Three sputter guns hang on polished tubes of 19.05 mm, which slide through the coater's lid to set their distance. Each needs a port that guides and seals the tube: 120 a year.

Measure along the gun's axis, upward from the point it aims at. The stainless lid, 14 mm thick, lies 34° off square and crosses the axis from 234 to 251, with a 30 mm hole. The joint there must be leak-tight.

The gun's flat-backed head, 62 mm across, must be stopped at 211, before it strikes the lid. Above, an O-ring of 19 × 3 mm seals on the tube. A ferrule, 23.9 mm outside, presses on it from 273.2 upward, driven by an M30 × 1 nut that reaches down to 267.

Gun weight and air press on the nut with about 1.5 × 9.81 × cos 34° + 0.1 × π × 19.05² / 4 = 41 N. The gun may lean by 0.5° at most. High vacuum inside.

Guide, seal seat, thread and stop all share one axis, so the port is a single piece turned from 304 bar, which can be TIG welded into the lid.

The bore is 19.4 mm, and 59 mm of it guides the tube. The gun can then lean by at most 0.35 / 59 rad, or 0.34°, within the 0.5° allowed.

At the top the bore widens to 24 mm for a depth of 6 mm. Between this and the tube the 3 mm cord has 2.48 mm, a squeeze of 17.5%, and the ferrule closes it in from above. The M30 × 1 thread covers the top 10 mm. It ends 5 mm above the highest point where the slanted lid meets the port, which leaves the nut room.

Below the lid a nose, 25 mm across and 11 mm long, ends at 211. The gun's head meets it while its edge is still 1.7 mm from the lid.

The part in FreeCAD (millimetres):

```python
"""Gun port."""

import FreeCAD as App
import Part
from FreeCAD import Vector

GUN_RISE = 35
HEAD_TOP = 176
STEM_D = 19.05
GUN_PORT_D = 30
GUN_PORT_LOW = HEAD_TOP + GUN_RISE
GUN_PORT_TOP = 276
PORT_NOSE_D, PORT_NOSE = 25, 11


def rod(d, z0, z1):
    return Part.makeCylinder(d / 2, z1 - z0, Vector(0, 0, z0))


GLAND_DEEP = 6

part = rod(GUN_PORT_D, GUN_PORT_LOW + PORT_NOSE, GUN_PORT_TOP)
part = part.fuse(rod(PORT_NOSE_D, GUN_PORT_LOW, GUN_PORT_TOP))  # The nose stops the gun's head short of the lid
part = part.removeSplitter()
part = part.cut(rod(STEM_D + 0.35, GUN_PORT_LOW, GUN_PORT_TOP))
part = part.cut(rod(24, GUN_PORT_TOP - GLAND_DEEP, GUN_PORT_TOP))

result = part.removeSplitter()
Part.show(result)
```
